This shaft turns an HSK-A63 tool (ISO 12164) at up to 14,000 rpm and 48 Nm, with 3 kN sideways and 3 kN rearward at the tool face and at most 0.003 mm of run-out. Behind that face, a bearing stack of 70 mm bore fills 40 to 142 mm, a motor core of 58 mm bore 205 to 405, and bearings of 50 mm bore 500 to 532, held by nuts M70x1.5 from 4 mm and, behind an encoder wheel of 50 mm bore that fills 532 to 552, M50x1.5 from 552. Inside, a 35 mm gripper reaches to 84 mm, and its six segments, 8.5 mm wide, bear forward at 57 with heels 40 mm across to pull the tool in with 19 kN; a 16.3 mm drawbar runs on to the rear through 31.5 mm disc springs, which press forward on a seat at 254 with 5.2 kN, and brings air at 96 mm to clean the socket; 300 a year.

Stiffness and run-out size the shaft, not strength. The bearing sets centre at 91 and 516 mm, so the rear one carries 3 × 91/425 = 0.64 kN. At the relief under the motor core's front end that bends with 0.64 × 311 = 200 Nm, only 11 N/mm².

The gripper's heels, less the springs' 5.2 kN, press harder: 13,800/(6 × 8.5 × 2.5) = 108 N/mm². With the wear of tool changes, this calls for a hard surface, and nitriding 31CrMoV9 distorts little.

An 80 mm collar behind the front bearings is their stop. They go on from the front, and motor core and rear bearings from the rear, over falling diameters. The seats are ground 10 µm oversize in front and 4 at the rear, so the rings stay tight at speed. The core's seat is 0.06 mm oversize, to carry torque by shrinkage.

The shaft is turned and gun drilled. Its bore widens to 32 mm at the springs' seat. Drillings of 2.5 mm feed three air jets in the face and two behind the taper. The drive keys are spark-eroded.

The model, in CadQuery:

```python
"""Shaft."""

from math import radians, tan
import cadquery as cq


class Holes:
    """Like holes round the axis, entered from the "front", the "rear" or the "rim"."""

    def __init__(self, way, r, z, angles, d, depth, thread=(), bore=()):
        self.way = way
        self.r = r
        self.z = z
        self.angles = angles
        self.d = d
        self.depth = depth
        self.thread = thread  # diameter, pitch, depth
        self.bore = bore  # counterbore or spot face: diameter, depth


class Groove:
    def __init__(self, floor, mouth, z, width):
        self.floor = floor
        self.mouth = mouth
        self.z = z
        self.width = width


def spaced(count, first=0):
    return tuple(first + k * 360 / count for k in range(count))


M3 = (3, 0.5)
SHRINK = 0.03
FRONT_SEAT, REAR_SEAT = 0.005, 0.002  # the inner bearing rings stay tight at top speed
FRONT_BEARING = (35, 55, 20)
REAR_BEARINGS_Z = (500, 516)
COLLAR_Z = 142
INNER_LAND_R = 40
CORE_Z = 205
ROTOR_BORE_R = 29
TAPER_R, TAPER_Z, TAPER, SOCKET_DEPTH = 24, 6.3, 9.98, 33
KEY_W, KEY_Z, LOW_KEY_Z, KEY_ANGLE, KEY_ROOT, KEY_LEAD, KEY_LEAD_ANGLE = 12.3, 22.5, 26.5, -15, 1.5, 0.8, 30
MOUTH_R, KEY_R = (TAPER_R + (TAPER_Z - z) / TAPER / 2 for z in (0, KEY_Z))
GRIPPER_R = 17.5
HEEL_R = 20
HEEL_Z = 57
CONE_SEAT_Z = 84
GARTER_Z = 41
DRAWBAR_R = 8.15
SPRING_BORE_R = 16
SHAFT_END = 570
SPRING_SEAT_Z, BLOW_Z, JET_Z = 254, 96, 31
SHAFT_PLUG = (*M3, 5)
FACE_R = 28
FACE_JETS = spaced(3, KEY_ANGLE)
SHAFT_HOLES = {
    "index mark": Holes("front", FACE_R, 0, (KEY_ANGLE + 90,), 3.5, 2),
    "face notches": Holes("front", 31, 0, spaced(2, KEY_ANGLE + 90), 4, 1),
    # Released, the drawbar lets air into the face jets; two of them branch to the back of the taper
    "air feeds": Holes("rim", FRONT_BEARING[0] + FRONT_SEAT, BLOW_Z, FACE_JETS, 2.5, 28, SHAFT_PLUG),
    "taper jets": Holes("rim", FRONT_BEARING[0] + FRONT_SEAT, JET_Z, FACE_JETS[1:], 2.5, 13, SHAFT_PLUG)}
SHAFT_DUCTS = {
    "drawbar": Holes("rear", 0, SHAFT_END, (0,), 2 * DRAWBAR_R, SHAFT_END - CONE_SEAT_Z + 1, bore=(2 * SPRING_BORE_R, SHAFT_END - SPRING_SEAT_Z)),
    "face jets": Holes("front", FACE_R, 0, FACE_JETS, 2.5, BLOW_Z + 1.5)}
SHAFT = ([(32.5, 0, 1), (32.5, 4), (35, 4, 1), (35, 26), (35 + FRONT_SEAT, 28), (35 + FRONT_SEAT, COLLAR_Z), (INNER_LAND_R, COLLAR_Z, 0.5),
          (INNER_LAND_R, 150, 0.5), (32, 150, -1), (32, CORE_Z, 0.5), (ROTOR_BORE_R + SHRINK, CORE_Z), (ROTOR_BORE_R + SHRINK, 407),
          (28, 411), (28, REAR_BEARINGS_Z[0], 0.5), (25 + REAR_SEAT, REAR_BEARINGS_Z[0]), (25 + REAR_SEAT, 548), (25, 550), (25, SHAFT_END, 1)],
         [(MOUTH_R, 0), (KEY_R, KEY_Z), (GRIPPER_R, KEY_Z), (GRIPPER_R, CONE_SEAT_Z), (0, CONE_SEAT_Z), (0, SHAFT_END)])
SHAFT_GROOVES = [Groove(33.8, 35, 25, 4), Groove(34.6, 35, COLLAR_Z - 3, 3),
                 Groove(19, GRIPPER_R, GARTER_Z - 5, 10), Groove(HEEL_R + 1, GRIPPER_R, HEEL_Z, 8.3),
                 Groove(28.6, ROTOR_BORE_R, CORE_Z, 3), Groove(24.6, 25, REAR_BEARINGS_Z[0], 3), Groove(23.8, 25, 547, 4)]


def places(holes):
    """Each mouth of a pattern, with Z pointing out of the metal."""
    out = {"front": cq.Location((0, 0, 0), (1, 0, 0), 180),
           "rear": cq.Location(),
           "rim": cq.Location((0, 0, 0), (0, 1, 0), 90)}[holes.way]
    return [cq.Location((0, 0, 0), (0, 0, 1), a) * cq.Location((holes.r, 0, holes.z)) * out for a in holes.angles]


def turned(section, grooves):
    """Revolves a section with its grooves."""
    points = section[0] + section[1][::-1]
    half = cq.Sketch().polygon([p[:2] for p in points + points[:1]])
    for r, z, size in (p for p in points if len(p) == 3):
        corner = half.vertices(cq.selectors.NearestToPointSelector((r, z, 0)))
        half = (corner.chamfer(size) if size > 0 else corner.fillet(-size)).reset()
    for g in grooves:
        over = 0.1 if g.mouth > g.floor else -0.1
        half = (
            half.push([((g.floor + g.mouth + over) / 2, g.z + g.width / 2)])
            .rect(abs(g.mouth + over - g.floor), g.width, mode="s")
            .reset()
        )
    return cq.Workplane("XZ").placeSketch(half).revolve(360, (0, 0, 0), (0, 1, 0))


def drill(part, patterns):
    """Cuts hole patterns in a part; blind holes end in the drill's point."""
    for holes in patterns.values():
        r = holes.d / 2
        tool = (
            cq.Workplane("XZ")
            .polyline([(0, 0), (r, 0), (r, -holes.depth), (0, -holes.depth - r * tan(radians(31)))])
            .close()
            .revolve(360, (0, 0, 0), (0, 1, 0))
        )
        for step in filter(None, (holes.thread, holes.bore)):
            tool = tool.union(cq.Workplane("XY").circle(step[0] / 2).extrude(-step[-1]))
        for place in places(holes):
            part = part.cut(cq.Workplane(obj=tool.val().moved(place)))
    return part


def drive_key(z):
    """Both edges of its end lead into the holder's slot."""
    half = [(KEY_W / 2 - KEY_LEAD, z), (KEY_W / 2, z + KEY_LEAD / tan(radians(KEY_LEAD_ANGLE))), (KEY_W / 2, SOCKET_DEPTH + 1)]
    return (
        cq.Workplane("YZ")
        .polyline(half + [(-y, z) for y, z in half[::-1]])
        .close()
        .extrude(KEY_R + 1)
    )


socket = (
    cq.Workplane("XY", origin=(0, 0, KEY_Z))
    .circle(KEY_R)
    .extrude(SOCKET_DEPTH - KEY_Z)
    .cut(drive_key(KEY_Z).rotate((0, 0, 0), (0, 0, 1), KEY_ANGLE))
    .cut(drive_key(LOW_KEY_Z).rotate((0, 0, 0), (0, 0, 1), KEY_ANGLE + 180))
    .edges("|Z")
    .filter(lambda e: abs(e.Center().x) > GRIPPER_R and e.Length() > KEY_ROOT)
    .fillet(KEY_ROOT)
)

result = drill(turned(SHAFT, SHAFT_GROOVES), SHAFT_DUCTS | SHAFT_HOLES).cut(socket)
```
